The last turning piece of a 60 kg robot carries the tool. Depths are in mm behind the tool face.

- Tool face: ISO 9409-1-80-6-M8, which means six M8 on an 80 circle, a 50 recess, a 100 rim and an 8 pin hole at radius 40.
- Lip seal for a 65 shaft at 15 to 23, in a ring that stands still and begins at 14.
- Crossed roller bearing, bore 50, at 25 to 38; its inner ring is clamped by an M50 x 1.5 nut, 11 wide, behind it.
- Needle bearing, bore 45, at 65 to 87.
- Driving gear's shaft, 25.02 across with an 8 mm key, enters from behind as far as 36. It is pressed in, and an M8 screw with a 34 mm washer holds it from the front, under a 37 mm cap.
- Torque 260 N m peak, at which the driving gear's teeth push sideways with 10 kN, 113 behind the face. The load's centre lies up to 150 ahead of the face and 100 off axis.
- Oil behind the seal, polishing paste in front. 600 a year.

Every neighbour is round and on one axis, so I turn the flange from tempered 42CrMo4 bar and grind its seats. The diameters fall from the tool face to the rear, 100, 65, 50, 47.5 and 45 mm, so that seal, bearings and nut all go on from behind. The step from 65 to 50 is the shoulder against which the nut clamps the crossed roller ring. Tempered bar has about 30 HRC, and with polishing paste at the lip the 65 mm track needs 55, or the lip would wear a groove and leak. I therefore have the track induction-hardened to at least 55 HRC before it is ground, with 1 mm of hard skin left after grinding. The hardening stops 2 mm short of the rim, at a depth of 15 where the seal begins, so that the corner and the M8 threads there stay tough.

The load's centre lies √(181.5² + 100²) = 207 mm from that bearing, so it bends the flange by about 122 N m there. The needle bearing, 44.5 mm further back, answers with 2.7 kN. At the peak the gear's push adds about 18 kN there, and the hollow neck between the bearings then sees about 40 MPa.

The key alone would be overloaded at 260 N m. The bore is therefore 24.98 mm, and its 0.04 mm press on the gear's shaft holds about 500 N m. To push the shaft home takes about 500 / 0.0125 = 40 kN, far more than the M8 screw can pull, so a press does it before the screw goes in. In front the bore opens to 37 mm for washer and cap. The rim is 13 mm thick, and the M8 threads run right through it. A tool screw may therefore reach in by 13 mm at most, or it strikes the standing ring round the seal.

The part in build123d (millimetres):

```python
"""Tool flange. The tool face lies at z = 140 and looks toward +z, so a depth behind it is 140 - z."""

import math
from collections import namedtuple
from build123d import *

SHOULDER_AHEAD, SHOULDER_HIGH = 200, 680
LOWER_ARM = 890
ELBOW_OFFSET = 150
WRIST = 140
STOCK = 3  # on the machined faces of castings
LEAD_IN = 0.6
PRESS = 0.04
PITCH = {3: 0.5, 4: 0.7, 5: 0.8, 6: 1, 8: 1.25, 10: 1.5, 12: 1.75, 16: 2, 20: 2.5}
Cut = namedtuple("Cut", "kind name way level spots d depth pitch swing broken", defaults=(0, 0, 0, 0, False))
Turned = namedtuple("Turned", "start outer bore", defaults=((),))
Keyseat = namedtuple("Keyseat", "shaft width height depth length at")  # DIN 6885, on the +x side


def polar(radius, angle, about=(0, 0)):
    return about[0] + radius * math.cos(math.radians(angle)), about[1] + radius * math.sin(math.radians(angle))


def circle_of(count, diameter, first=0, about=(0, 0)):
    return [polar(diameter / 2, first + 360 * k / count, about) for k in range(count)]


def heading(a, b):
    return math.degrees(math.atan2(b[1] - a[1], b[0] - a[0]))


def journal(d):
    """A shaft under a bearing: m5."""
    return d + (0.01 if d < 20 else 0.02 if d < 50 else 0.03 if d < 100 else 0.04)


CHEEK = 125
BASE_TOP = 150
BASE_SEAT = 165
STOP_RADIUS = 228
ARM_HALF = 90
HEAD_HALF = 72
ELBOW = (0, LOWER_ARM)
NECK = 88
NOSE = 222
LUG = (78, 132)
SYNC_ANGLE, SYNC_PAD_FACE = -68, HEAD_HALF + 5  # a tab on the left lug and a pad on the lower arm carry the elbow's zero marks
COLLAR = 236
FORK_RADIUS = 87
FORK_INNER = 43.5
MITRE_KEY = Keyseat(25, 8, 7, 4, 16, 79.5)
TILT_HEAD = 61
TILT_FACE = 115
# The lip seal's track, 65 across, is induction-hardened to at least 55 HRC from z = 115 to 125, then ground
TOOL_FLANGE = Turned(53, [(journal(45), 75), (47.5, 90), (50, TILT_FACE), (65, 127), (100, WRIST)], [(27, 66), (journal(25) - PRESS, 106), (37, 133), (50, WRIST)])
TOOL_BOLTS, TOOL_PIN = circle_of(6, 80, 30), [(40, 0)]
TOOL_FLANGE_CUTS = [Cut("tap", "tool screws", "+Z", WRIST, TOOL_BOLTS, 8, 16), Cut("ream", "tool pin", "+Z", WRIST, TOOL_PIN, 8, 8)]


def zero_mark(way, level, *spot, broken=False):
    return Cut("drill", "zero mark", way, level, [spot], 4, 2, broken=broken)


MARKS = {
    "Base": [zero_mark("+Z", BASE_TOP, -STOP_RADIUS - 28, 0)], "Gearbox pan": [zero_mark("-X", -STOP_RADIUS - 19.5, 0, BASE_SEAT + 16)],
    "Gearbox housing": [zero_mark("+Z", SHOULDER_HIGH + 196.5, SHOULDER_AHEAD, CHEEK + 18)],
    "Lower arm": [zero_mark("+Y", ARM_HALF, 0, 206), zero_mark("+Y", SYNC_PAD_FACE, *polar(94, SYNC_ANGLE, ELBOW))],
    "Arm housing": [zero_mark("+Y", LUG[1] - 8, *polar(75, SYNC_ANGLE), broken=True), zero_mark("-Y", -NECK, NOSE - 16, ELBOW_OFFSET, broken=True)],
    "Arm tube": [zero_mark("-X", -80, 0, COLLAR + 8)],
    "Wrist fork": [zero_mark("+X", FORK_RADIUS, -FORK_INNER - 8, 0)], "Tilt housing": [zero_mark("-Y", -TILT_HEAD, TILT_FACE - 9, 0)],
    "Bearing ring": [zero_mark("+Y", TILT_HEAD, 0, 121)], "Tool flange": [zero_mark("-X", -50, 0, WRIST - 7)]}
WAYS = {sign + name: axis.direction * (1 if sign == "+" else -1) for sign in "+-" for name, axis in zip("XYZ", (Axis.X, Axis.Y, Axis.Z))}


def plane(axis, level):
    """The sketch plane across an axis: its u and v are the other two coordinates, in order."""
    return {"X": Plane.YZ.offset(level), "Y": Plane.XZ.offset(-level), "Z": Plane.XY.offset(level)}[axis]


def mouths(cut):
    """A place at the mouth of each of a feature's holes, with z pointing out."""
    return [Rot(0, -cut.swing, 0) * Plane(plane(cut.way[1], cut.level).from_local_coords(spot[:2]), z_dir=WAYS[cut.way]).location for spot in cut.spots]


def outline(corners):
    """The face inside a belt drawn anticlockwise round circles (u, v, radius)."""
    if len(corners) == 1:
        return Face(Wire.make_circle(corners[0][2], Plane((*corners[0][:2], 0))))
    pairs = list(zip(corners, corners[1:] + corners))
    normals = [heading(a, b) - math.degrees(math.acos((a[2] - b[2]) / math.dist(a[:2], b[:2]))) for a, b in pairs]
    edges = []
    for (a, b), before, after in zip(pairs, normals[-1:] + normals, normals):
        turn = (after - before) % 360 - 360 * (a[2] < 0)
        edges.append(Edge.make_three_point_arc(*(polar(a[2], before + turn * k / 2, a) for k in range(3))))
        edges.append(Edge.make_line(polar(a[2], after, a), polar(b[2], after, b)))
    return Face(Wire(edges))


def prism(corners, axis, start, end):
    return Solid.extrude(plane(axis, start) * outline(corners), WAYS["+" + axis] * (end - start))


def contour(start, steps):
    points, z = [], start
    for *diameters, end in steps:
        points += [(diameters[0] / 2, z), (diameters[-1] / 2, end)]
        z = end
    return points


def half_section(piece, lead_in=LEAD_IN):
    """A turned piece's outline as (radius, z), with a lead-in on every square outer corner."""
    outer, bore = contour(piece.start, piece.outer), contour(piece.start, piece.bore)
    if not bore or bore[-1][1] < outer[-1][1]:
        bore += [(0, bore[-1][1] if bore else piece.start), (0, outer[-1][1])]
    ring = [Vector(p) for p in outer + bore[::-1]]
    ring = [p for p, q in zip(ring, ring[1:] + ring) if (p - q).length > 1e-6]
    points = []
    for a, p, b in zip(ring[-1:] + ring, ring, ring[1:] + ring):
        arrive, leave, shortest = (p - a).normalized(), (b - p).normalized(), min((p - a).length, (b - p).length)
        size = min(lead_in, 0.3 * shortest)
        points += [p - arrive * size, p + leave * size] if p.X and size > 0.25 and arrive.cross(leave).Z > 0.999 else [p]
    return [(p.X, p.Y) for p in points]


def turned(piece, lead_in=LEAD_IN):
    return Face(Wire.make_polygon([(r, 0, z) for r, z in half_section(piece, lead_in)])).rotate(Axis.Z, 97)


def pilot_hole(cut):
    """Diameter and depth of the drilled hole under a thread or a reamed hole."""
    pitch = cut.pitch or PITCH.get(cut.d)
    return (round(cut.d - pitch, 1), cut.depth + 2.5 * pitch) if cut.kind == "tap" else (cut.d - 0.15 - 0.1 * (cut.d > 13), cut.depth + 0.6) if cut.kind == "ream" else (cut.d, cut.depth)


def machine(*cuts):
    """Takes faces, seats and holes off the piece in hand."""
    tools = []
    for cut in cuts:
        r, deep = cut.d / 2, -cut.depth
        if cut.kind == "face":
            tools.append(prism(cut.spots, cut.way[1], cut.level, cut.level + (cut.depth or 2 * STOCK) * (1 if cut.way[0] == "+" else -1)))
            continue
        if cut.kind == "rim":
            points = [(r - 2 * LEAD_IN, LEAD_IN), (r, -LEAD_IN), (r, deep), (r + 40, deep), (r + 40, LEAD_IN)]
        elif cut.kind == "seat":
            points = [(0, 0.5), (r + LEAD_IN, 0.5), (r + LEAD_IN, 0), (r, -LEAD_IN), (r, deep), (0, deep)]
        elif cut.kind in ("tap", "ream"):
            core, depth = pilot_hole(cut)
            points = [(0, 0.5), (r, 0.5), *([(r, deep), (core / 2, deep)] if cut.kind == "tap" else [(r, -depth)]), (core / 2, -depth), (0, -depth - (0.3 if core > 20 else 0.18) * core)]
        else:
            points = [(0, 0.5), (r, 0.5), (r, deep), (0, deep)]
        if cut.broken:
            points[1:2] = [(r + LEAD_IN + 0.5, 0.5), (r, -LEAD_IN)]
        tool = Solid.revolve(Face(Wire.make_polygon([(0.6 * u, 0.8 * u, z) for u, z in points])), 360, Axis.Z)
        tools += [tool.moved(place) for place in mouths(cut)]
    add(tools, clean=False, mode=Mode.SUBTRACT)


def keyway_top(key):
    return key.shaft / 2 - key.depth + key.height + 0.3


def cut_keyway(key):
    Box(keyway_top(key), key.width, 2000, align=(Align.MIN, Align.CENTER, Align.CENTER), mode=Mode.SUBTRACT)


with BuildPart() as flange:
    revolve(turned(TOOL_FLANGE), Axis.Z)
    machine(*TOOL_FLANGE_CUTS, *MARKS["Tool flange"])
    cut_keyway(MITRE_KEY)

result = flange.part
```
